We need the fixed outer gear of a miniature planetary stage in a prosthetic hand.

The sun has 15 teeth and the three planets 18 each, of module 0.3 and 20° pressure angle. The planets' axes lie at a radius of 4.95 mm. Zero is the face of a steel washer under the gears. The planets stand from 0.1 to 3.6 mm, and a carrier disc of 14 mm diameter turns above them from 3.8 mm on.

The gear sits in a steel housing with an 18 mm bore and a 1 mm wall. The bore is free for 6.8 mm above the washer. No key or pin can be put through that wall. The gear must stand 0.68 N m without turning, in either direction, in grease. Output is 300 hands a year, one gear in each.

The tooth count follows from the others: 15 + 2 × 18 = 51. The roots lie on 16.05 mm, which leaves only 1 mm of wall inside the housing. That is too little for a key of its own, so friction must hold the gear.

I turn the outside to 18.04 mm for a press fit. Two 1 mm walls share the 0.04 mm, which gives roughly 26 MPa. At a friction of 0.1 over 4 mm of width that holds about 5 N m, seven times the need.

The width of 4 mm covers the planets at both ends. The tips are cut to 0.75 of the module, on 14.85 mm. They clear the planets' roots by 0.15 mm and the carrier disc by 0.4 all round. The blank is turned from 42CrMo4 and the teeth are broached through. Chamfers of 0.2 mm lead it into the bore.

The part in CadQuery (millimetres):

```python
"""Ring gear."""

import math
import cadquery as cq


def polar(r, heading):
    """The point at radius r in the direction of heading."""
    a = math.radians(heading)
    return r * math.cos(a), r * math.sin(a)


def toothed(module, teeth, shift, backlash, addendum=1, dedendum=1.25):
    """The outline of an involute wheel of 20 degrees with a tooth on +x, its root outside the base circle."""
    angle = math.radians(20)
    base = module * teeth / 2 * math.cos(angle)
    root = module * (teeth / 2 + shift - dedendum)
    tip = module * (teeth / 2 + shift + addendum)
    pitch = 360 / teeth

    def involute(a):
        return math.tan(a) - a

    def half(r):
        thickness = (math.pi / 2 + 2 * shift * math.tan(angle) - backlash / module) / teeth
        return math.degrees(thickness + involute(angle) - involute(math.acos(base / r)))

    radii = [root + (tip - root) * part for part in (0, 0.15, 0.4, 0.7, 1)]
    outline = cq.Workplane("XY").moveTo(*polar(root, -half(root)))
    for middle in (k * pitch for k in range(teeth)):
        rising = [polar(r, middle - half(r)) for r in radii]
        falling = [polar(r, middle + half(r)) for r in reversed(radii)]
        outline = (
            outline
            .spline(rising[1:], includeCurrent=True)
            .threePointArc(polar(tip, middle), falling[0])
            .spline(falling[1:], includeCurrent=True)
            .threePointArc(polar(root, middle + pitch / 2), polar(root, middle + pitch - half(root)))
        )
    return outline.close()


TIGHT = 0.04  # interference of the press fit, on the diameter
RING = (0.3, 51, 0)
FINE_BACKLASH = 0.02
STAGE_D = 18
RING_W = 4
LEAD = 0.2


def ring_gear_hole():
    return toothed(*RING, -2 * FINE_BACKLASH, addendum=1.25, dedendum=0.75)


ring = (
    cq.Workplane("XY")
    .circle((STAGE_D + TIGHT) / 2)
    .extrude(RING_W)
    .edges("%CIRCLE")
    .chamfer(LEAD)
    .cut(ring_gear_hole().extrude(RING_W))
)

result = ring
```
